We need a display stand for a 6.4 g flying model, 20 a year. The craft rests on it by a flat foot, 10.6 × 14.6 mm with 5 mm corner radii and a 0.15 mm chamfer round its lower edge. Take the middle of the foot's underside as datum. Cell and electronics hang below it, within 9.3 × 13.3 mm with 4.35 mm corners, down to 12.75 mm. They must be hidden, and the craft must lift straight out and drop back in without catching.

The stand is taped to a flat shelf indoors. The craft shakes in it as the wings run up, so it mustn't tip or let the craft wander. Its footprint may not pass 25 × 25 mm.

The hanging parts need a well, and the foot needs a seat round it. The well is the foot's outline drawn in by 0.4 mm, so it measures 9.8 × 13.8 mm. That leaves 0.25 mm of play a side round the hanging parts, and the foot covers the opening.

At 13 mm high, the stand keeps the lowest part 0.25 mm off the shelf. The top is 19 × 17 mm. From 5.5 mm down, the body steps out to 22.4 × 19 mm, which gives the tape a wider footing against rocking.

I print it in black resin, top face down, so the face that visitors see forms on the plate and the hollow stays open upward. It is cored from below to 1 mm walls, and a 1 mm wall round the well runs down to the shelf, where it gives the tape a second ring to hold.

The model, in FreeCAD:

```python
"""Stand. Origin in the middle of its underside, Z up; the middle of the foot's underside, the brief's datum, is at Z = 13."""

import FreeCAD as App
import Part
from FreeCAD import Vector

STAND_X, STAND_Y, STAND_EDGE = 19, 17, 0.3
STEP_X, STEP_Y, STEP_DROP, STEP_R = 1.7, 1, 5.5, 0.8  # the stepped edge: how far it stands out, and how far under the top
STAND_H, STAND_WALL = 13, 1
LEDGE = 0.4
FOOT_X = 10.6
FOOT_Y = 14.6
FOOT_R = 5


def rounded_rectangle(size_x, size_y, radius):
    x, y = size_x / 2 - radius, size_y / 2 - radius
    centres = [(x, y), (-x, y), (-x, -y), (x, -y)]
    arcs = [
        Part.makeCircle(radius, Vector(cx, cy, 0), Vector(0, 0, 1), 90 * i, 90 * (i + 1))
        for i, (cx, cy) in enumerate(centres)
    ]
    edges = []
    for i, arc in enumerate(arcs):
        following = arcs[(i + 1) % 4]
        edges += [arc, Part.makeLine(arc.Vertexes[-1].Point, following.Vertexes[0].Point)]
    return Part.Face(Part.Wire(edges))


def foot_outline(inset=0):
    return rounded_rectangle(FOOT_X - 2 * inset, FOOT_Y - 2 * inset, FOOT_R - inset)


base_x, base_y, base_h = STAND_X + 2 * STEP_X, STAND_Y + 2 * STEP_Y, STAND_H - STEP_DROP

# the stepped edge
stand = rounded_rectangle(base_x, base_y, 1.5 * STEP_R).extrude(Vector(0, 0, base_h))
stand = stand.makeFillet(STEP_R, [e for e in stand.Edges if e.CenterOfMass.z > base_h - 0.01])

block = Part.makeBox(STAND_X, STAND_Y, STAND_H, Vector(-STAND_X / 2, -STAND_Y / 2, 0))
# all edges but those of the underside
block = block.makeChamfer(STAND_EDGE, [e for e in block.Edges if e.CenterOfMass.z > 0.01])
stand = stand.fuse(block).removeSplitter()

for size_x, size_y, height in ((base_x, base_y, base_h), (STAND_X, STAND_Y, STAND_H)):  # cored out from below
    core = rounded_rectangle(size_x - 2 * STAND_WALL, size_y - 2 * STAND_WALL, STEP_R)
    stand = stand.cut(core.extrude(Vector(0, 0, height - STAND_WALL)))

# the well, which the craft's foot covers
stand = stand.fuse(foot_outline(LEDGE - STAND_WALL).extrude(Vector(0, 0, STAND_H))).removeSplitter()
stand = stand.cut(foot_outline(LEDGE).extrude(Vector(0, 0, STAND_H)))

result = stand.removeSplitter()
Part.show(result)
```
